A finger slides this part 4 mm inward to free a drawer; a push on the drawer must snap it shut again, and it may have to hold 100 N alone. From the panel's middle (x), the front plate's face (y) and mid-height (z): it rides in a slot of the 1.2 mm plate, 15 mm high from x = 187.5 to the open end at 209.5, below screw heads that start at z = ±9.7; the housing wall spans x = 208.9 to 210.1 from y = 1.5 back, with a window at y = 4 to 12.5, z = ±6, and an ear behind it at x = 211.5. A 5.2 mm spring, 15.8 mm long when fitted, pushes outward along y = 12 from a 1.2 mm seat whose outer face is at x = 187.1, with a 3.8 mm hole and a 2.3 mm E-clip behind it; the drawer's wall, x = 191.8 to 193, starts at y = 8.5, with a notch for the spring at z = ±4 back to y = 16.5, and its slide starts at y = 18. The left side mirrors this, and 8,000 are needed a year.

Grooves, pawl, finger recess and spring spigot in one piece call for moulding, and PC-ABS is tough enough to be slammed. The mould parts at mid-height, so grooves and pawl draw freely, and one slide forms the recess. Being symmetrical about that plane, the latch turned over fits the left side.

The 1.7 mm grooves run on the slot's edges, between a 17.6 mm high front cover and a rib that goes to the latch's end, so the ramp can't cock it. The body's inner face at x = 191.5 meets the slot's end after 4 mm.

The pawl's tip at x = 211 reaches 2.1 mm past the wall's inside and clears it by 1.9 mm when drawn in. Its square front bears on 1.2 x 10 mm of wall: 100 / 12 = 8 MPa. The back is a 22 degree ramp.

The recess is 11 x 12 mm, square where the finger pushes. Cores keep the thick end's walls even.

The part in CadQuery (millimetres):

```python
"""Latch. The right latch; turned over, it is the left one."""

from math import radians, tan
import cadquery as cq

T, COAT = 1.2, 0.2  # sheet, and room for the powder between two sheets
PLATE_X = 209.5
SEAT_X = 187.1
SEAT_END = 16.5
DRAFT, BLEND = 0.55, 0.6
LATCH_WALL = 1.5
BEZEL_TIP, BEZEL_CORNER, BEZEL_H, BEZEL_T = 183, 185, 17.6, 2
RECESS_X, RECESS_W, RECESS_H, RECESS_FLOOR, SCOOP = 193, 11, 12, 6, 2.5
LATCH_BODY_H, LATCH_END, GROOVE = 14.4, 208.1, 1.7
PAWL_TIP, PAWL_Y, PAWL_H, PAWL_LAND, RAMP = 211, 5, 10, 0.6, 22
PAWL_BACK = PAWL_Y + PAWL_LAND + (PAWL_TIP - LATCH_END) / tan(radians(RAMP))
LATCH_CORES = (((205.5, 7.3), (8, 2.2, 90)), ((205.5, 0.65), (2.2, 1.4, 0)))  # place; length, width and turn
SPRING_Y = 12
SPRING_L = 15.8
HEEL_T = 2.2
HEEL_X = SEAT_X + SPRING_L + HEEL_T
SPIGOT_D, TIP_D, TIP_L = 3, 3.4, 2.5
CLIP_D, CLIP_T, CLIP_GROOVE = 2.3, 0.6, 0.65  # a DIN 6799 clip behind the seat keeps the latch in the plate


def latch_recess():
    """The finger recess: square where the finger pushes, scooped opposite."""
    front, lean = -COAT - BEZEL_T, RECESS_FLOOR * tan(radians(1))
    sections = []
    for y, inboard, outboard in ((front, 0, 0), (RECESS_FLOOR, lean, SCOOP)):
        width = RECESS_W - inboard - outboard
        section = cq.Sketch().rect(width, RECESS_H - 2 * inboard).vertices().fillet(1)
        sections.append(section.moved(cq.Location(cq.Vector(RECESS_X + inboard + width / 2, 0, -y))))
    return cq.Workplane("XZ").placeSketch(*sections).loft().faces(">Y").edges().fillet(BLEND)


front, back = -COAT - BEZEL_T, RECESS_FLOOR + LATCH_WALL
inboard, root = RECESS_X - LATCH_WALL, HEEL_X - HEEL_T
spigot = (
    cq.Workplane("YZ", origin=(SEAT_X - T - CLIP_T - TIP_L, SPRING_Y, 0))
    .circle(TIP_D / 2).extrude(TIP_L)
    .faces(">X").workplane().circle(CLIP_D / 2).extrude(CLIP_GROOVE)
    .faces(">X").workplane().circle(SPIGOT_D / 2).extrude(T + SPRING_L + HEEL_T / 2)
)

latch = (
    cq.Workplane("XY", origin=(BEZEL_TIP - 1, front, 0))
    .rect(PLATE_X - BEZEL_TIP + 1, BEZEL_T, centered=False)
    .extrude(BEZEL_H / 2, taper=DRAFT)
    .faces(">Z").edges("<Y").fillet(BLEND)
)
latch = latch.cut(
    cq.Workplane("XZ")
    .polyline([(BEZEL_TIP, 0), (BEZEL_CORNER, BEZEL_H / 2), (0, BEZEL_H / 2), (0, 0)]).close()
    .extrude(-front)
)
# body, and the rib that runs behind the plate
latch = latch.union(
    cq.Workplane("XY")
    .polyline([(inboard, -T), (LATCH_END, -T), (LATCH_END, RECESS_FLOOR), (root, RECESS_FLOOR),
               (root, back), (inboard, back)]).close()
    .extrude(LATCH_BODY_H / 2, taper=DRAFT)
)
latch = latch.union(
    cq.Workplane("XY", origin=(inboard, GROOVE - COAT, 0))
    .rect(LATCH_END - inboard, LATCH_WALL, centered=False)
    .extrude(BEZEL_H / 2, taper=DRAFT)
)
# pawl with its ramp, and the heel that the spring presses
latch = latch.union(
    cq.Workplane("XY")
    .polyline([(root, PAWL_Y), (PAWL_TIP, PAWL_Y), (PAWL_TIP, PAWL_Y + PAWL_LAND), (LATCH_END, PAWL_BACK),
               (HEEL_X, PAWL_BACK), (HEEL_X, SEAT_END), (root, SEAT_END)]).close()
    .extrude(PAWL_H / 2, taper=DRAFT)
)
for (x, y), size in LATCH_CORES:
    latch = latch.cut(
        cq.Workplane("XY", origin=(x, y, LATCH_WALL / 2))
        .slot2D(*size)
        .extrude(LATCH_BODY_H / 2, taper=-DRAFT)
    )
latch = latch.mirror("XY", union=True).union(spigot).cut(latch_recess())

result = latch
```
